An operator lifts a 3.5 kg lapping plate by two ball knobs, and each knob stands on one of these stems. Below, the stem fixes to a steel block with an M6 thread 12 mm deep in its flat top. Above, it takes a 22 mm plastic ball whose insert is also M6, 12 mm deep, and whose flat underside is 9.2 mm across; the ball's centre is 10 mm above that flat. Fingertips must reach under the ball. Each stem lifts about 17 N, but should survive a 100 N sideways knock on the ball. Wet hands and abrasive slurry touch it daily. With two on every machine, the shop makes 240 a year.

The stem is a spacer with a thread at each end. I turn it in one piece from 303, which resists the wet and cuts freely.

The body is 10 mm across, and its 0.5 mm chamfers leave a 9 mm face at each end. The upper face lies just inside the ball's 9.2 mm flat, so all of it bears. Its 8.5 mm length lifts the ball enough for fingertips. A longer body would only raise the bending on the lower thread.

That thread is the weak place. Each stud is 10 mm long, with a 2 mm relief of 4.6 mm diameter at the shoulder, so the stem screws down tight on its faces. A 100 N knock acts 20.5 mm above the relief's lower end and gives 2.05 N m, or 215 MPa if the relief carried it all. In service the tightened shoulder takes part of it.

Each stud has 8 mm of thread and ends 2 mm short of the end of the 12 mm thread that it enters.

The part in OpenSCAD (millimetres):

```openscad
// Knob stem.

$fn = 96;

// M6 thread
M6_D = 6;
M6_LEAD = 0.7;
M6_RELIEF = 4.6;
M6_WIDTH = 2;

STEM_D = 10;
STEM_H = 8.5;
KNOB_STUD = 10;
EDGE = 0.5;

diameter = STEM_D;
length = STEM_H;

// The half section of a thread and its relief under a shoulder, from the tip up.
function thread_below(shoulder, tip) = [
    [0, tip],
    [M6_D / 2 - M6_LEAD, tip],
    [M6_D / 2, tip + M6_LEAD],
    [M6_D / 2, shoulder - M6_WIDTH - M6_LEAD],
    [M6_RELIEF / 2, shoulder - M6_WIDTH],
    [M6_RELIEF / 2, shoulder]
];

// The same above a shoulder, from the shoulder up.
function thread_above(shoulder, tip) = [
    [M6_RELIEF / 2, shoulder],
    [M6_RELIEF / 2, shoulder + M6_WIDTH],
    [M6_D / 2, shoulder + M6_WIDTH + M6_LEAD],
    [M6_D / 2, tip - M6_LEAD],
    [M6_D / 2 - M6_LEAD, tip],
    [0, tip]
];

// The chamfered body between the threads.
function body(d, h) = [
    [d / 2 - EDGE, 0],
    [d / 2, EDGE],
    [d / 2, h - EDGE],
    [d / 2 - EDGE, h]
];

module stem() {
    rotate_extrude()
        polygon(concat(
            thread_below(0, -KNOB_STUD),
            body(diameter, length),
            thread_above(length, length + KNOB_STUD)
        ));
}

stem();
```
